Outboard half of a 60 mm mecanum wheel for a classroom robot. Datum: wheel's middle plane on the axle, z outward.
- Nine rollers, 40° apart, centred on radius 24 mm at z = 0, axes 45° to the axle, wound like a right-hand thread. Each is 12 mm thick in the middle, 9.1 mm at the ends, and 25.8 mm long over its collars.
- Each turns on a fixed steel pin, 2 x 30 mm. This half holds the pins' outer ends.
- Inboard half: meets this one at z = 0. Five 2.2 mm tapping screws come through it on radius 12.4 mm and reach z = 3.5.
- Cap: 30 mm across, 6.5 mm high, seated at z = 6.5, with a 5 x 1.5 mm pilot. It should lie protected.
- A 2.5 mm axle screw passes through.
- 4.9 N on the wheel, hard floors.
- Straight-opening mould, no work afterwards. 6,000 a year.

Slanted pin holes would need side cores or drilling. So each pin end gets a blind pocket that opens toward z = 0: the ABS half leaves a straight mould and closes straight over the pins. The seat is 2.1 mm wide, and its sides lean out to guide the pin in.

The ring runs out into nine saw teeth, which back the pockets and stand at the rollers' ends, 13.05 mm from their middles. That leaves each collar 0.15 mm. The tips stay about 1 mm inside the tread, enough for a hard floor. A groove cores out the thick roots of the teeth from behind.

Five hollow pilots, 4 mm long, locate the other half and give the screws more plastic to bite. One is 5.4 mm thick and the rest 4.6 mm, so the halves close in one position only and the pockets line up. The cap lies in a 31.6 mm recess, 2 mm below the hub's face at z = 15.

The part in build123d (millimetres):

```python
"""Outer hub RH."""

import functools
from math import cos, exp, hypot, radians, sin, sqrt, tan
from build123d import *

FOOT = (Align.CENTER, Align.CENTER, Align.MIN)
HEAD = (Align.CENTER, Align.CENTER, Align.MAX)
DRAFT, LEAD_IN = 0.6, 0.3
PLAY = 0.2
PIN_SEAT = 0.1
WHEEL_R = 30
ROLLERS, ROLLER_ANGLE, ROLLER_PITCH_R, ROLLER_L = 9, 45, 24, 25
COLLAR_L = 0.4
PIN_D, ROLLER_PIN_L, PIN_CHAMFER, ROLLER_GAP = 2, 30, 0.2, 0.6
FUNNEL_LAND = 0.5
FUNNEL_SLOPE = 6
TOOTH_FACE = ROLLER_L / 2 + COLLAR_L + 0.15
HUB_FACE, HUB_RIM, HUB_BACK, RING_R, DRUM_R, HUB_DRAFT = 15, 9.8, 5.6, 14.5, 17, 1
RECESS_R, RECESS_MOUTH_R, LIP_R, LIP_DROP, LIP_SLOPE = 15.8, 16.1, 1.3, 0.4, 12
TOOTH_ROWS = [(8, 24, 3.2, 3, 0), (13, 24.8, 2.8, 3, 0), (18, 28.4, 2.2, 2.6, 0.2), (23, 29, 2.4, 3.2, 0.7),
              (28, 28.4, 2.5, 3.6, 0.9), (33, 26.9, 2.7, 3.2, 0.7), (38, 25.3, 3, 3, 0.1), (43, 24.5, 3.2, 3, 0)]
SWELL_R, SWELL_W = 24.6, 2.6
GROOVE_R, GROOVE_W, GROOVE_TOP = 20.2, 5, 12.9  # it cores out the roots of the teeth from behind
OUTER_FLOOR = 6.5
HUB_WALL = 1.6
HUB_FILLET = 0.9
HUB_SCREWS, HUB_SCREW_R, HUB_SCREW, HUB_BOSS_D, HUB_PILOT = 5, 12.4, (2.2, 9.5), 7.2, (4.6, 4)
KEY_PILOT_D, KEY_BOSS_D = 5.4, 7.8  # one pilot is thicker, so the halves close in one position only
HUB_RIB = 1.2
AXLE_CLEAR = 2.8
CAP_PILOT = (5, 1.5)


def cored(diameter, narrow, wide):
    """A moulded hole on the z axis: that diameter at height narrow, and opening with the draft toward height wide."""
    depth = abs(wide - narrow)
    return Solid.make_cone(diameter / 2, diameter / 2 + depth * tan(radians(DRAFT)), depth, Plane((0, 0, narrow), z_dir=(0, 0, wide - narrow)))


def pocket(outline, depth, angle, radius):
    """A moulded pocket from the outline at its mouth to a floor at that depth along z, with draft and a rounded foot."""
    mouth = Plane(outline.center(), z_dir=(0, 0, depth))
    with BuildPart() as room:
        extrude(outline, abs(depth), dir=mouth.z_dir)
        draft(faces().sort_by(Axis.Z)[1:-1], mouth, angle)
        fillet(edges().group_by(Axis(mouth.origin, mouth.z_dir))[-1], radius)
    return room.part


def lead_in(diameter, z, inward):
    """The chamfer at the mouth of a bore on the z axis."""
    return Solid.make_cone(diameter / 2 + LEAD_IN, diameter / 2 - LEAD_IN, 2 * LEAD_IN, Plane((0, 0, z), z_dir=(0, 0, inward)))


def roller_radius(along):
    """The barrel that gives the wheel a round outline."""
    lean = sin(radians(ROLLER_ANGLE))
    reach = hypot(ROLLER_PITCH_R, along * lean)
    return (WHEEL_R - reach) / sqrt(1 - (along * lean ** 2 / reach) ** 2)


def roller_place(hand):
    """The roller on +x, with its axis as z; hand 1 winds like a right-hand thread."""
    return Pos(ROLLER_PITCH_R, 0, 0) * Rot(-hand * ROLLER_ANGLE, 0, 0)


def ring_point(row, sweep):
    """A point of the ring's section at one of TOOTH_ROWS; sweep runs from 90 degrees on the face over 0 on the rim to -90 on the back."""
    angle, rim, face, back, swell = row
    full, height = (face, HUB_FACE - HUB_RIM) if sweep > 0 else (back, HUB_RIM - HUB_BACK)
    out, up = cos(radians(sweep)), sin(radians(sweep))
    reach = (abs(out) ** full + abs(up) ** full) ** (-1 / full)
    radius = RING_R + (rim - RING_R) * reach * out
    rise = swell * max(up, 0) * exp(-((radius - SWELL_R) / SWELL_W) ** 2)
    return Vector(radius, 0, HUB_RIM + height * reach * up + rise).rotate(Axis.Z, angle)


@functools.cache
def toothed_ring():
    """The crowned ring of a right-hand hub half, which runs out into nine flat saw teeth."""
    rows = [(k * 360 / ROLLERS + angle, *sizes) for k in range(ROLLERS) for angle, *sizes in TOOTH_ROWS]
    turns = [row[0] for row in rows] + [rows[0][0] + 360]
    loops = [Edge.make_spline([ring_point(row, sweep) for row in rows], periodic=True, parameters=turns) for sweep in range(90, -91, -10)]
    return Solid.make_loft([Wire([loop]) for loop in loops])


def trough_section(along, radius, slope=DRAFT, land=0):
    """A half circle round the roller's axis, open toward the other hub half; past a straight land its sides lean out by slope."""
    depth = ROLLER_L / 3
    side = [(radius, 0), *([(radius + land * tan(radians(DRAFT)), land)] if land else []), (radius + (depth - land) * tan(radians(slope)), depth)]
    with BuildSketch(Plane(roller_place(1)).offset(along)) as section:
        with BuildLine():
            ThreePointArc((-radius, 0), (0, -radius), (radius, 0))
            Polyline(*side, *[(-x, y) for x, y in side[::-1]])
        make_face()
    return section.sketch.face()


@functools.cache
def roller_room():
    """Room for one half of a roller. Its end is the steep flank of a tooth, and its side the long flank of the one before."""
    with BuildPart() as room:
        loft([trough_section(along, roller_radius(along) + ROLLER_GAP) for along in (1, TOOTH_FACE / 2, TOOTH_FACE)])
    return room.part


@functools.cache
def pin_pocket():
    """The blind seat of a pin's end, behind the roller's end face. It opens along the axle, so the half leaves a straight mould
    and closes straight over the pins; each pin is then shut in between the seats and end walls of its two pockets"""
    slant, end = radians(ROLLER_ANGLE), ROLLER_PIN_L / 2
    wall = (end - PIN_CHAMFER) * sin(slant) + PIN_D / 2 * cos(slant) + PIN_SEAT / 2
    level = (end - PIN_CHAMFER) * cos(slant) - PIN_D / 2 * sin(slant) - FUNNEL_LAND
    with BuildPart() as seat:
        extrude(trough_section(TOOTH_FACE - 1, (PIN_D + PIN_SEAT) / 2, FUNNEL_SLOPE, FUNNEL_LAND), end + PIN_SEAT - TOOTH_FACE + 1, dir=(0, sin(slant), cos(slant)))
        with BuildSketch(Plane.YZ):
            Polygon((wall + level * tan(radians(FUNNEL_SLOPE)), 0), (WHEEL_R, 0), (WHEEL_R, HUB_FACE),
                    (wall - (HUB_FACE - level) * tan(radians(DRAFT)), HUB_FACE), (wall + 0.01, level), align=None)
        extrude(amount=WHEEL_R, mode=Mode.SUBTRACT)
    return seat.part


def groove_outline():
    """The outside of the drum, running on into the groove behind the teeth."""
    inside, outside, spring = GROOVE_R - GROOVE_W / 2, GROOVE_R + GROOVE_W / 2, GROOVE_TOP - GROOVE_W / 2
    with BuildSketch(Plane.XZ) as outline:
        with BuildLine():
            ThreePointArc((inside, spring), (GROOVE_R, GROOVE_TOP), (outside, spring))
            Polyline((outside, spring), (outside + spring * tan(radians(HUB_DRAFT)), 0), (DRUM_R, 0), (inside, spring))
        make_face()
    return outline.sketch


def recess_outline(floor):
    """The recess, whose rounded lip runs out into the face on a shallow slope."""
    mouth, run = HUB_FACE - LIP_DROP, 2 * LIP_DROP / tan(radians(LIP_SLOPE))
    with BuildSketch(Plane.XZ) as outline:
        Polygon((0, floor), (RECESS_R, floor), (RECESS_MOUTH_R, mouth), (RECESS_MOUTH_R + run, HUB_FACE + LIP_DROP), (0, HUB_FACE + LIP_DROP), align=None)
        fillet(vertices().sort_by_distance((RECESS_MOUTH_R, mouth))[0], LIP_R)
        fillet(vertices().sort_by_distance((RECESS_R, floor))[0], HUB_FILLET)
    return outline.sketch


def hub_hollows(floor):
    """What lies under the floor, between the drum, five screw bosses, five ribs and the centre post."""
    with BuildSketch() as hollows:
        Circle(DRUM_R - HUB_WALL)
        with PolarLocations(HUB_SCREW_R, HUB_SCREWS):
            Circle(HUB_BOSS_D / 2, mode=Mode.SUBTRACT)
        with Locations((HUB_SCREW_R, 0)):
            Circle(KEY_BOSS_D / 2, mode=Mode.SUBTRACT)
        with PolarLocations(HUB_SCREW_R / 2, HUB_SCREWS):
            Rectangle(HUB_SCREW_R, HUB_RIB, mode=Mode.SUBTRACT)
        Circle(HUB_BOSS_D / 2, mode=Mode.SUBTRACT)
        fillet(vertices(), HUB_FILLET + 0.3)
    return [pocket(outline, floor - HUB_WALL, HUB_DRAFT, HUB_FILLET) for outline in hollows.faces()]


def hub_blank(floor):
    """Ring, drum and floor of a hub half; drum, bosses, ribs and post meet the other half at z = 0."""
    with BuildPart() as blank:
        Cylinder(GROOVE_R, HUB_RIM, align=FOOT)
        add(toothed_ring())
        for outline in (groove_outline(), recess_outline(floor)):
            revolve(outline, Axis.Z, mode=Mode.SUBTRACT)
        add(hub_hollows(floor), mode=Mode.SUBTRACT)
    return blank.part


def pilots():
    """Place and diameter of each pilot; the first is the key."""
    return [(Rot(Z=k * 360 / HUB_SCREWS) * Pos(HUB_SCREW_R, 0), HUB_PILOT[0] if k else KEY_PILOT_D) for k in range(HUB_SCREWS)]


@functools.cache
def outer_hub_blank():
    with BuildPart() as hub:
        add(hub_blank(OUTER_FLOOR))
        for place, diameter in pilots():
            with Locations(place):
                Cone(diameter / 2 - HUB_PILOT[1] * tan(radians(DRAFT)), diameter / 2, HUB_PILOT[1], align=HEAD)
        chamfer(edges().group_by(Axis.Z)[0], LEAD_IN)
        with PolarLocations(HUB_SCREW_R, HUB_SCREWS):
            add(cored(0.73 * HUB_SCREW[0], OUTER_FLOOR, -HUB_PILOT[1]), mode=Mode.SUBTRACT)
        seat = OUTER_FLOOR - CAP_PILOT[1] - PLAY
        add([cored(AXLE_CLEAR, seat, 0), cored(CAP_PILOT[0] + PLAY, seat, OUTER_FLOOR), lead_in(CAP_PILOT[0] + PLAY, OUTER_FLOOR, -1)], mode=Mode.SUBTRACT)
    return hub.part


def hub_half(blank):
    with BuildPart() as hub:
        add(blank)
        with PolarLocations(0, ROLLERS):
            for room in (roller_room(), pin_pocket()):
                add(room, mode=Mode.SUBTRACT)
    return hub.part


@functools.cache
def make_outer_hub_rh():
    return hub_half(outer_hub_blank())


result = make_outer_hub_rh()
```
